People roll a 95 kg training station about by a hand slot in each side wall. The slot's laser-cut edge is too sharp to grip, so it needs a lining.

- The slot is 120 x 52 mm with fully round ends.
- The wall is 1.5 mm steel, with 0.08 mm of powder coat on each face.
- Leave at least 105 x 42 mm clear for the fingers.
- The lining is pressed in by hand from outside, after coating, and must stay in when fingers hook behind the wall and pull outward with 150 N.
- No sharp edge may face the hand on either side.
- Two per station, 300 a year. Tooling money is short.

A soft ring that snaps into the slot needs no screws or glue. TPE is kind to the hand and gives way enough to pass the slot. At 300 a year a small injection mould pays, provided it needs no slides.

The outer lip is 130 x 62 mm and 2.5 mm thick, with a 1.2 mm rounded edge, and covers the cut edge by 5 mm all round. The neck fills the slot and is 1.7 mm long, for a coated wall of 1.5 + 2 × 0.08 = 1.66 mm. Behind it a bead stands out by 0.5 mm and tapers at 20°, so it leads itself in. Fingers that pull outward press this bead against the wall; its hold at 150 N is to be tested.

The opening is 115.6 x 47.6 mm at its narrowest and widens at 3° to both sides, so that the two halves of the core draw apart. The bead is a small undercut that the soft material springs over.

CAD program (build123d, mm):

```python
"""Hand slot trim."""

import math
from functools import cache
from build123d import *

Y = Plane.XZ
Z = Plane.XY


def both(size, about=0):
    return (about - size, about + size)


SHEET = 1.5  # the side wall, without its powder coat
HAND_SLOT = (120, 52)


def flat_face(edges):
    face = Face(Wire(edges))
    return face if face.normal_at().Z > 0 else Face(Wire([e.reversed() for e in reversed(edges)]))


def outline(*corners):
    """A polygon; a third number rounds that corner."""
    points, ends, edges = [Vector(c[0], c[1]) for c in corners], [], []
    for i, (p, corner) in enumerate(zip(points, corners)):
        a, b = (points[i - 1] - p).normalized(), (points[(i + 1) % len(points)] - p).normalized()
        r, half = corner[2] if len(corner) > 2 else 0, math.radians(a.get_angle(b)) / 2
        ends.append((p + a * (r / math.tan(half)), p + (a + b).normalized() * (r / math.sin(half) - r), p + b * (r / math.tan(half))) if r else (p,))
    for this, following in zip(ends, ends[1:] + ends[:1]):
        if len(this) == 3:
            edges.append(Edge.make_three_point_arc(*this))
        if (following[0] - this[-1]).length > 1e-6:
            edges.append(Edge.make_line(this[-1], following[0]))
    return flat_face(edges)


def box(u0, u1, v0, v1, r=0):
    return outline((u0, v0, r), (u1, v0, r), (u1, v1, r), (u0, v1, r))


def rect(width, height, r=0, at=(0, 0)):
    return box(*both(width / 2, at[0]), *both(height / 2, at[1]), r)


def normal(axis):
    return Vector(0, 1, 0) if axis is Y else axis.z_dir


def pad(sketch, axis, start, end, draft=0, mode=Mode.ADD):
    """Extrudes from start to end along the axis, narrowing by the draft."""
    way = normal(axis) * math.copysign(1, end - start)
    faces = [Pos(normal(axis) * start) * (axis * f) for f in (sketch if isinstance(sketch, list) else sketch.faces())]
    extrude([f if f.normal_at().dot(way) > 0 else -f for f in faces], abs(end - start), taper=draft, mode=mode)


def cut(sketch, axis, start, end, draft=0):
    pad(sketch, axis, start, end, draft, Mode.SUBTRACT)


def rim(shape, axis, w):
    """The outer edges of the faces that lie across the axis at w."""
    flat = [f for f in shape.faces().filter_by(GeomType.PLANE) if abs(f.normal_at().dot(normal(axis))) > 0.9999 and abs(f.center().dot(normal(axis)) - w) < 1e-3]
    return [e for f in flat for e in f.outer_wire().edges()]


def blended(sketch, axis, start, end, radius, draft=0, ends=2):
    """A pad whose far end, or both ends, have rounded edges."""
    with BuildPart() as form:
        pad(sketch, axis, start, end, draft)
        fillet(rim(form, axis, end) + (rim(form, axis, start) if ends == 2 else []), radius)
    return form.part


@cache
def make_hand_slot_trim():
    slot = lambda g: rect(HAND_SLOT[0] + 2 * g, HAND_SLOT[1] + 2 * g, HAND_SLOT[1] / 2 + g)
    with BuildPart() as part:
        add(blended(slot(5), Z, 0, 2.5, 1.2, ends=1))
        pad(slot(0), Z, 0, -SHEET - 0.2)
        pad(slot(0.5), Z, -SHEET - 0.2, -4.2, 20)  # bead behind the sheet
        for end in (2.5, -4.2):
            cut(slot(-2.2), Z, 0, end, -3)
    return part.part


result = make_hand_slot_trim()
```
